Two of these join the elbow of a lift-assist arm to its main arm and upper link. They stand one on each side of a round bearing housing, 114.3 in diameter, with their inner faces 114.3 apart.

Datum is the housing's vertical axis, at the height of the arm's pin. The housing reaches from -85 to +275. The arm's 25 mm pin is at 104 out, height 0. Washers of 68 mm bear round it on the inner face and a 56 mm cap on the outer. The link's 30 mm pin is at 104 out, height 215. A brake disc turns below, its top at -108.

The link pulls or pushes with up to 17 kN, shared by both sides. With the load swung sideways, one side takes 22 kN vertically at the arm's pin. The pins must line up. 80 a year.

The 22 kN at the arm's pin is the heaviest load. In 12.7 mm S355 the pin bears with 22,000 / (25 x 12.7) = 69 MPa; the link's 8.5 kN gives 22 MPa at its own pin.

The plate is laser-cut and welded along the housing from -82 to 245. That height makes it stiff against the vertical force: 22 kN x 104 mm on a section 327 deep is about 10 MPa. Its foot stays 26 above the brake disc.

Round the arm's pin it reaches 152 out, 48 beyond the pin's centre, so washers and cap have a full face. Round the link's pin an ear of 30 radius leaves 15 mm of steel. Between them the front edge is notched back to 88.

Welding moves the plates, so both pairs of holes are drilled in line afterwards. The arm's are then reamed.

CAD program (build123d, mm):

```python
"""Elbow cheek, drawn lying flat: x runs out from the housing's axis, y up from the arm's pin, z through the thickness."""

import math
from typing import NamedTuple
from build123d import *

T13 = 12.7
LEAD_IN = 0.6  # chamfer at the mouth of a seat
COARSE = {4: 0.7, 5: 0.8, 6: 1, 8: 1.25, 10: 1.5, 12: 1.75, 16: 2, 20: 2.5}
UP = (0, 0, 1)
DOWN = (0, 0, -1)
STANDING = (Align.CENTER, Align.CENTER, Align.MIN)


class Bore(NamedTuple):
    """A round hole. how: cut (with the outline), drill, tap, ream, mill or bore. sink: the diameter of its countersink."""
    how: str
    d: float
    at: tuple
    along: tuple
    depth: float
    pitch: float = 0
    sink: float = 0
    blind: bool = False

    @property
    def pilot_depth(self):
        return self.depth + 3 * self.pitch * self.blind

    @property
    def pilot_d(self):
        return {"tap": round(self.d - self.pitch + 0.01, 1), "ream": round(self.d - (0.3 if self.d <= 13 else 0.5), 1)}.get(self.how, self.d)


def bores(how, d, points, along, depth, pitch=None, sink=0, blind=False):
    pitch = (pitch or COARSE[d]) if how == "tap" else 0
    sink = sink or (d + 2 * LEAD_IN if how in ("ream", "bore") else 0)
    return [Bore(how, d, tuple(p), tuple(along), depth, pitch, sink, blind) for p in points]


def through(how, d, points, t, below=False, **more):
    """Holes through a plate that lies from z = 0 to t, worked from above or from below."""
    return bores(how, d, [(x, y, 0 if below else t) for x, y in points], UP if below else DOWN, t, **more)


def facing(origin, z_dir):
    return Plane(origin=origin, z_dir=z_dir).location


LINK_RISE = 215
ELBOW_OFFSET = 104  # from the arm's tip pin to the elbow axis


class RodEnd(NamedTuple):
    """ISO 12240-4, series K."""
    bore: float
    d: float
    w: float
    ball_d: float
    ball_w: float
    reach: float
    thread: float  # all have a pitch of 2
    shank: float
    nut_h: float


ROLLER_EYE = RodEnd(30, 70, 25, 56, 37, 110, 27, 40, 13.5)
PLAIN_EYE = RodEnd(25, 60, 22, 42.86, 31, 94, 24, 33.5, 12)
PIN_D = PLAIN_EYE.bore
LINK_PIN_D = ROLLER_EYE.bore
EAR_R = 32
ELBOW_FOOT = -85
CHEEK_REACH, CHEEK_NOTCH_X, CHEEK_NOTCH_Z, CHEEK_R = 152, 88, (138, 172), 22
ELBOW_CHEEK_HOLES = through("ream", PIN_D, [(ELBOW_OFFSET, 0)], T13) + through("drill", LINK_PIN_D, [(ELBOW_OFFSET, LINK_RISE)], T13, sink=LINK_PIN_D + 2 * LEAD_IN)


def outline(*points):
    """A flat outline, counter-clockwise, through corners (x, y) or round centres (x, y, radius); a negative radius is hollow."""
    circles = [(Vector(p[0], p[1]), p[2] if len(p) > 2 else 0) for p in points]
    runs = []
    for (a, ra), (b, rb) in zip(circles, circles[1:] + circles[:1]):
        normal = (b - a).normalized().rotate(Axis.Z, -math.degrees(math.acos((ra - rb) / (b - a).length)))
        runs.append((a + normal * ra, b + normal * rb))
    with BuildSketch() as flat:
        with BuildLine():
            for (start, end), (onward, _) in zip(runs, runs[1:] + runs[:1]):
                Line(start, end)
                if (onward - end).length > 1e-6:
                    TangentArc(end, onward, tangent=end - start)
        make_face()
    return flat.sketch


def add_holes(holes):
    for h in holes:
        with Locations(facing(h.at, h.along)):
            Cylinder(h.d / 2, h.depth, align=STANDING, mode=Mode.SUBTRACT)
            if h.sink:
                Cone(h.sink / 2, h.d / 2 - 0.1, (h.sink - h.d) / 2 + 0.1, align=STANDING, mode=Mode.SUBTRACT)
            if h.blind:
                Cylinder(h.pilot_d / 2, h.pilot_depth, align=STANDING, mode=Mode.SUBTRACT)
                with Locations((0, 0, h.pilot_depth)):
                    Cone(h.pilot_d / 2, 0, 0.3 * h.pilot_d, align=STANDING, mode=Mode.SUBTRACT)


def plate(shape, t, holes=()):
    with BuildPart() as piece:
        extrude(shape, amount=t, dir=UP)
        add_holes(holes)
    return piece.part


low, high = CHEEK_NOTCH_Z

result = plate(outline((0, ELBOW_FOOT + 3), (CHEEK_REACH - CHEEK_R, ELBOW_FOOT + 3 + CHEEK_R, CHEEK_R), (CHEEK_REACH - CHEEK_R, 62, CHEEK_R), (CHEEK_NOTCH_X + 12, low, -12),
                     (CHEEK_NOTCH_X + 12, high, -12), (ELBOW_OFFSET, LINK_RISE, EAR_R - 2), (0, LINK_RISE + EAR_R - 2)), T13, ELBOW_CHEEK_HOLES)
```
